The power switch of a small quadcopter sits deep inside, and the user presses from below. You are designing the piece between finger and switch.

Datum: the inner face of the housing's floor, on the button's axis, z up. The floor is 1.1 mm thick with a 5.4 mm hole. Above it is a pocket 7.1 mm square, at least 8 mm high on all sides. The frame's floor begins at z 21.4 and has a 2.6 mm hole, flared to 3.8 mm at its lower edge. The switch's key waits at z 23.4, moves 0.25 mm and closes at 1.5 N; its spring pushes back.

The switch must close at all tolerances, yet a hard push should not crush it. Above about 10 N its board gives upward on soft mounts. The piece must not fall out, and is dropped in from above. One per craft, 100,000 a year.

Everything hangs on the stack of heights. The stem ends at z 23.15, so the button has 0.25 mm of free play, then closes the switch after 0.5 mm in all.

Two fins beside the stem end at z 20.5. When the switch closes they are still 0.4 mm from the frame, so tolerances can't hold the switch open. Under a harder push the board gives, the fins meet the frame, and the frame takes the force. The fins also stiffen a stem that is only 2.4 mm thick and 22 mm long.

At the bottom a 5 mm button stands 1.5 mm proud of the floor. A hollow sleeve, 6.7 mm across and 7 mm high, guides it in the pocket with 0.2 mm a side and is too wide to fall through the hole. It is injection moulded in ABS, with the gate on a flat of the sleeve where its stub rubs on nothing.

CAD program (FreeCAD, mm):

```python
"""Power button. A plunger from the belly to the switch under the main board; its sleeve stands on the housing's floor, at z = 0. It stops on the closed switch; under a harder push the board's grommets give until its fins meet the frame"""

import math
import FreeCAD as App
import Part
from FreeCAD import Vector

DEEP_DRAFT = 0.6
WALL = 1.1
FRAME_Z = -20  # this, BOARD_Z and BELLY_Z count from a level 41.4 mm above the housing's floor
BOARD_Z = -16.4
SWITCH_H = 1.6
SWITCH_TRAVEL = 0.25
BELLY_Z = -42.5
BUTTON_D = 5
BUTTON_PROUD = 1.5
BUTTON_FLOAT = 0.25
BUTTON_TRAVEL = BUTTON_FLOAT + SWITCH_TRAVEL
BUTTON_OVERTRAVEL = 0.4  # left above the fins when the switch has closed
SLEEVE_D, SLEEVE_H, STEM_D, FIN = 6.7, 7, 2.4, (5.4, 1.5)
SLEEVE_FLAT = (2, 2.9)  # inside and outside; the gate's vestige stands on it, clear of the pocket's walls


def slab(x, y, z):
    """A block between two values of x, y and z; with the draft it narrows toward the second z."""
    lean, way = slope(z[1] - z[0]), math.copysign(1, z[1] - z[0])
    x0, x1 = x
    y0, y1 = sorted(-way * v for v in y)
    # a wedge narrows along its own y, which is then turned to z
    block = Part.makeWedge(x0, way * z[0], y0, y0 + lean, x0 + lean,
                           x1, way * z[1], y1, y1 - lean, x1 - lean)
    return block.rotated(Vector(0, 0, 0), Vector(1, 0, 0), 90 * way)


def about(middle, size):
    return middle - size / 2, middle + size / 2


def slope(height, draft=DEEP_DRAFT):
    return abs(height) * math.tan(math.radians(draft))


tip = BOARD_Z - SWITCH_H - BUTTON_FLOAT - BELLY_Z - WALL
fin_top = FRAME_Z - BUTTON_TRAVEL - BUTTON_OVERTRAVEL - BELLY_Z - WALL

button_h = WALL + BUTTON_PROUD
button = Part.makeCylinder(BUTTON_D / 2, button_h, Vector(0, 0, -button_h))
button = button.makeChamfer(0.3, [e for e in button.Edges if e.CenterOfMass.z < -button_h + 0.01])

sleeve = Part.makeCone(SLEEVE_D / 2, SLEEVE_D / 2 + slope(SLEEVE_H), SLEEVE_H)
sleeve = sleeve.cut(slab((SLEEVE_FLAT[1] - slope(SLEEVE_H), SLEEVE_D), about(0, SLEEVE_D), (0, SLEEVE_H)))

pocket_r, pocket_h = (SLEEVE_D - 1.85) / 2, SLEEVE_H - 1
pocket = Part.makeCone(pocket_r - slope(pocket_h), pocket_r, pocket_h, Vector(0, 0, 1))
pocket = pocket.common(slab((-SLEEVE_D, SLEEVE_FLAT[0]), about(0, SLEEVE_D), (SLEEVE_H, 1)))

fins = slab(about(0, FIN[0]), about(0, FIN[1]), (1, fin_top))
stem = Part.makeCone(STEM_D / 2, STEM_D / 2 - slope(tip - 1), tip - 1, Vector(0, 0, 1))

button = button.fuse(sleeve).cut(pocket).fuse(fins).fuse(stem).removeSplitter()
button = button.makeChamfer(0.3, [e for e in button.Edges if e.CenterOfMass.z > tip - 0.01])

result = button
Part.show(result)
```
